Two floor sensors hang under the steel base plate of a robot that follows a magnetic strip. Design what holds them, so that both can be fitted on the bench and go up as one unit.

The datum is the plate's underside, at the middle of a pattern of four M5 threads: 26 mm to each side, 83 mm ahead and behind. Both sensors' top faces must lie 22 mm below the plate. The Hall bar is 180 mm across, 22 mm front to back, centred 51 mm ahead. The tag reader is 70 x 70 mm, centred 27 mm behind. Each has two M4 threads in its top, 8 mm deep, 26 mm to each side. Their leads come down through a 20 mm hole in the plate, 24 mm ahead.

Together they weigh 250 g. Part of the unit lies between the drive gearboxes, which stand 128 mm apart. 120 a year.

The Hall bar reads a weak field from the floor, and steel right beside it would bend that field. So the hanger is aluminium, 2 mm thick, laser-cut and bent.

A top-hat section does the whole job. Two feet, 22 mm long, screw to the plate, and the web between the legs sets both sensors at 22 mm. The legs stand 142 mm apart outside, which spans both sensors. At 80 mm wide, the hanger passes between the gearboxes with 24 mm each side.

The sensors are screwed on from inside the hat, which is only possible on the bench; after that, four M5 screws through the feet put the unit up. An M4 x 8 screw through 2 mm of web goes 6 mm into the sensor's 8 mm thread.

A 30 x 22 mm window in the web lies under the plate's cable hole. It falls in the 32 mm gap between the two sensors, so both leads drop straight through.

The model, in FreeCAD:

```python
"""Sensor hanger."""

import FreeCAD as App
import Part
from FreeCAD import Vector

SIDES = (1, -1)  # left, right
CLEAR = {2.2: 2.4, 2.9: 3.4, 3: 3.4, 4: 4.5, 5: 5.5, 6: 6.6, 8: 9}  # ISO 273 clearance holes
PLATE_GROMMET = (0, -69, 20)
HANGER_T, HANGER_W, HANGER_Y, HANGER_DROP, HANGER_FOOT, HANGER_SCREW, HANGER_WINDOW = 2, 80, (-116, 26), 22, 22, 26, (30, 22)
GUIDE_BAR_Y = -96
READER_Y = -18


def quad(x, y):
    return [(x, y), (-x, y), (-x, -y), (x, -y)]


def around(centres, pattern):
    return [(x + u, y + v) for x, y in centres for u, v in pattern]


def rod(d, z0, z1, at=((0, 0),)):
    return [Part.makeCylinder(d / 2, z1 - z0, Vector(x, y, z0)) for x, y in at]


def block(w, l, z0, z1, at=((0, 0),), r=0):
    blocks = [Part.makeBox(w, l, z1 - z0, Vector(x - w / 2, y - l / 2, z0)) for x, y in at]
    if r:
        middle = (z0 + z1) / 2
        blocks = [b.makeFillet(r, [e for e in b.Edges
                                   if abs(e.CenterOfMass.z - middle) < 0.01 and e.BoundBox.ZLength > (z1 - z0) / 2])
                  for b in blocks]
    return blocks


def hat(half, high, foot, t, w):
    """A top-hat strip of width w that stands on z = 0; half and high are outside sizes.
    The bends have inside radii of one thickness."""
    right = [(half - t, high - t), (half - t, 0), (half + foot, 0), (half + foot, t), (half, t), (half, high)]
    outline = right + [(-x, z) for x, z in reversed(right)]
    points = [Vector(x, -w / 2, z) for x, z in outline]
    strip = Part.Face(Part.makePolygon(points + points[:1])).extrude(Vector(0, w, 0))

    inside = [(half, t), (half - t, high - t)]
    outside = [(half - t, 0), (half, high)]
    for r, corners in ((t, inside), (2 * t, outside)):
        centres = [Vector(s * x, 0, z) for x, z in corners for s in SIDES]
        edges = [e for e in strip.Edges if any(e.CenterOfMass.distanceToPoint(c) < 0.01 for c in centres)]
        strip = strip.makeFillet(r, edges)
    return strip


HANGER_MID, HANGER_HALF = sum(HANGER_Y) / 2, (HANGER_Y[1] - HANGER_Y[0]) / 2
HANGER_SCREWS = around([(0, HANGER_MID)], quad(HANGER_SCREW, HANGER_HALF + HANGER_FOOT / 2 + 1))
SENSOR_SCREWS = [(s * HANGER_SCREW, y) for y in (GUIDE_BAR_Y, READER_Y) for s in SIDES]


def make_sensor_hanger():
    """Aluminium, so that it leaves the strip's field alone.
    Drawn upside down from the datum: z points down from the plate, x to the rear and y to the left.
    The y values in the constants above count to the rear from the wheels' axle, which lies 45 mm behind the datum."""
    turned = lambda points: [(y - HANGER_MID, x) for x, y in points]
    hanger = hat(HANGER_HALF, HANGER_DROP, HANGER_FOOT, HANGER_T, HANGER_W)
    hanger = hanger.cut(rod(CLEAR[5], 0, HANGER_T, turned(HANGER_SCREWS)))
    hanger = hanger.cut(rod(CLEAR[4], 0, HANGER_DROP, turned(SENSOR_SCREWS)))
    hanger = hanger.cut(block(*HANGER_WINDOW, 0, HANGER_DROP, turned([PLATE_GROMMET[:2]]), 5))
    return hanger


result = make_sensor_hanger()
Part.show(result)
```
